- Job: in a telescopic rod of a cave robot, keep the drive screw from being pulled out of its sleeve, and be the inner stop for the nut that travels on it.
- Datum: the sleeve's end face, z = 0, outward positive.
- Sleeve: 25 mm outside, 13.1 mm bore. Two 2.2 mm holes at (0, ±8.5) lead down to M2 threads in the gearmotor, which begin at z = -7.3.
- Screw: a turning collar of 12.6 mm ends at z = -0.2. The 6.35 mm thread beyond it must pass through this part at assembly.
- Nut: flat, 26 mm across, doesn't turn; it comes to rest on this part.
- Room: a tube of 26.4 mm bore slides over it; up to 3 mm of length.
- Loads: 280 N outward from the collar; 660 N from the nut at its stop.
- Greased, down to -20 °C. 80 a year.

The part is a washer that works from both sides: the collar pulls on its back and the nut lands on its front. A flat disc, laser-cut from 2.28 mm stainless sheet, does both. Steel stands the turning collar better than aluminium would.

The disc is 25 mm across, flush with the sleeve and clear of the 26.4 mm tube. Its 7 mm hole passes the 6.35 mm thread and still covers 2.8 mm of the collar all round.

Two M2 screws at ±8.5 mm run through disc and sleeve into the gearmotor, so they clamp all three. Their holes are countersunk 0.2 mm deeper than the heads need, which leaves the nut a flat landing.

Taken as a beam between the screws, 280 N x 17 mm / 4 bends the 18 mm of metal beside the hole to about 75 MPa. At the stop, nut and collar squeeze the disc between them and hardly load the screws.

The model, in CadQuery:

```python
"""Bearing retainer."""

import cadquery as cq

THIN_PLATE = 2.28
CLEARANCE = {2: 2.2, 3: 3.4, 4: 4.5}
COUNTERSINK = {2: 4.48, 3: 6.72, 4: 8.96}  # ISO 10642
SCREW_SINK = 0.2
GEARMOTOR_HOLES = [(0, 8.5), (0, -8.5)]
SLEEVE_D = 25
RETAINER_HOLE = 7

retainer = (
    cq.Workplane("XY")
    .circle(SLEEVE_D / 2)
    .circle(RETAINER_HOLE / 2)
    .extrude(THIN_PLATE)
    .faces(">Z")
    .workplane(origin=(0, 0, THIN_PLATE))
    .pushPoints(GEARMOTOR_HOLES)
    .cskHole(CLEARANCE[2], COUNTERSINK[2] + 2 * SCREW_SINK, 90)
)

result = retainer
```
